Along the little-finger edge of a robot hand's palm lies a spring piston that cups the palm. It needs a cover that looks like the heel of a hand and keeps fingers and tools off the mechanism.

The cover is carried by the piston's barrel alone, since the rod beyond it slides 6.5 mm. Datum: the barrel's middle line, level with its pivot, z along the barrel, palm at −y, outer edge of the hand at −x. The barrel is 6.6 mm thick in x, 9.6 mm in y and ends at z = 42; the rod's pivot lies 53 to 60 mm up. On the barrel's palm side, from z = 26 to its end, a socket for the pull cable's 4 mm tube stands out as far as y = −12.3; the tube runs on down from it, past the pivot, and the cover must clear both. Two M2 screws come through the barrel from the thumb side at y = −1.8, z = 10 and 15, and stand 5.5 mm out of its face at x = −3.3.

Cover the palm side and, over most of the length, the outer side to the barrel's middle. A held tool may press on it with 5 N. Ten hands a year, indoors.

The pad is a curved shell, 3 mm thick and 63.5 mm long, so it covers the barrel and most of the rod. On the palm side its edge reaches x = 4.5 at z = 50, past the rod's spring, which stands out to x = 3.6. An edge that slants back over the rod, to x = 2 at z = 45 and x = −1.5 at z = 50, would leave the rod and its spring open to fingers from there on. Across, it bends at 26 to 28 mm radius, from the palm round to the outer edge. Its ends and edges are round, as people touch it.

Two posts, 5 mm across, rise from the barrel's outer face into the shell, about 6 mm long. The screws come from the hidden side and cut their own thread in 1.7 mm holes, 6.5 mm deep. The holes end inside the shell's wall, so no screw shows on the skin.

Nothing touches the rod, which slides freely underneath.

I choose white PA12, powder printed and tumbled smooth. The shell is curved both ways with posts inside, which the powder supports while it prints, and ten a year pay for no mould.

The model, in FreeCAD:

```python
"""Edge pad."""

import math

import FreeCAD as App
import Part
from FreeCAD import Vector

X = Vector(1, 0, 0)
PILOT = {2: 1.7, 3: 2.5}  # for thread-forming screws
BARREL_X = 3.3
EDGE_SCREWS = [(-1.8, 10), (-1.8, 15)]
PAD_T = 3
EDGE_PAD = [
    (-4, 14, -17.5, 27, -24.5, -4), (4, 14, -19.5, 27.5, -28.5, 10), (15, 14, -21, 28, -40, 17), (27, 14, -21.5, 28, -41, 13),
    (40, 13, -21, 27.5, -42, -6), (50, 12, -20.5, 27, -38, -8), (59.5, 12, -19.5, 26, -28.5, -8),  # the palm edge covers the rod's spring
], (5, 6)


def eased(rows, stations, values):
    """Rows at the given values, on curves that pass through the rows at their stations and never overshoot them."""
    steps = [b - a for a, b in zip(stations, stations[1:])]
    rates = [[(v - u) / h for u, v in zip(a, b)] for a, b, h in zip(rows, rows[1:], steps)]
    slopes = [rates[0], *([2 * p * q / (p + q) if p * q > 0 else 0 for p, q in zip(a, b)] for a, b in zip(rates, rates[1:])), rates[-1]]
    out = []
    for value in values:
        k = min(max(sum(s <= value for s in stations) - 1, 0), len(steps) - 1)
        t, h = (value - stations[k]) / steps[k], steps[k]
        out.append([(1 + 2 * t) * (1 - t) ** 2 * a + t * (1 - t) ** 2 * h * p + t * t * (3 - 2 * t) * b + t * t * (t - 1) * h * q for a, b, p, q in zip(rows[k], rows[k + 1], slopes[k], slopes[k + 1])])
    return out


def pad_sections(pad, wall=PAD_T, count=24):
    """Sections of a curved shell with round edges and round ends; a thinner wall gives its core."""
    rows, (low, high) = pad
    first, last, turns = rows[0][0], rows[-1][0], [math.radians(a) for a in range(14, 91, 4)]
    stations = [(first + low * (1 - math.cos(a)), math.sin(a)) for a in turns] + [(last - high * (1 - math.cos(a)), math.sin(a)) for a in reversed(turns)]
    run = [0]
    for a, b in zip(stations, stations[1:]):
        run.append(run[-1] + math.hypot(b[0] - a[0], min(20, 5 * low) * (b[1] - a[1])))
    stations = eased(stations, run, [run[-1] * k / (count - 1) for k in range(count)])
    sections = []
    for z, share in stations:
        (_, x, y, radius, start, end), ahead = eased(rows, [r[0] for r in rows], [z, z + 0.01])
        steep = math.hypot(1, (ahead[2] - y) / 0.01)
        half = wall / 2 * steep * math.sqrt(min(1, 0.15 + min(z - first, last - z) / PAD_T))
        middle, reach, core = (start + end) / 2 / radius, max((end - start) / 2 * share - half, 0.3) / radius, radius - PAD_T / 2 * steep
        spot = lambda a, r: Vector(x + r * math.sin(a), y + radius - r * math.cos(a), z)
        a, b = middle - reach, middle + reach
        corners = [spot(a, core + half), spot(b, core + half), spot(b, core - half), spot(a, core - half)]
        crowns = [spot(middle, core + half), spot(b + half / core, core), spot(middle, core - half), spot(a - half / core, core)]
        sections.append(Part.Wire([Part.Arc(p, crown, q).toShape() for p, crown, q in zip(corners, crowns, corners[1:] + corners)]))
    return sections


def pad_posts(pad, d, *places):
    """Posts that rise from each place into a pad's wall."""
    wider = [(*row[:4], row[4] - d / 2, row[5] + d / 2) for row in pad[0]], (1, 1)
    core = Part.makeLoft(pad_sections(wider, PAD_T / 3, 12), True, False, False, 8)
    return [min(Part.makeCylinder(d / 2, 30, place, -X).cut(core).Solids, key=lambda s: s.CenterOfMass.distanceToPoint(place)) for place in places]


roots = [Vector(-BARREL_X, *spot) for spot in EDGE_SCREWS]
shell = Part.makeLoft(pad_sections(EDGE_PAD), True, False, False, 8)
shell = shell.fuse(pad_posts(EDGE_PAD, 5, *roots))
shell = shell.cut([Part.makeCylinder(PILOT[2] / 2, 6.5, root, -X) for root in roots])

result = shell
Part.show(result)
```
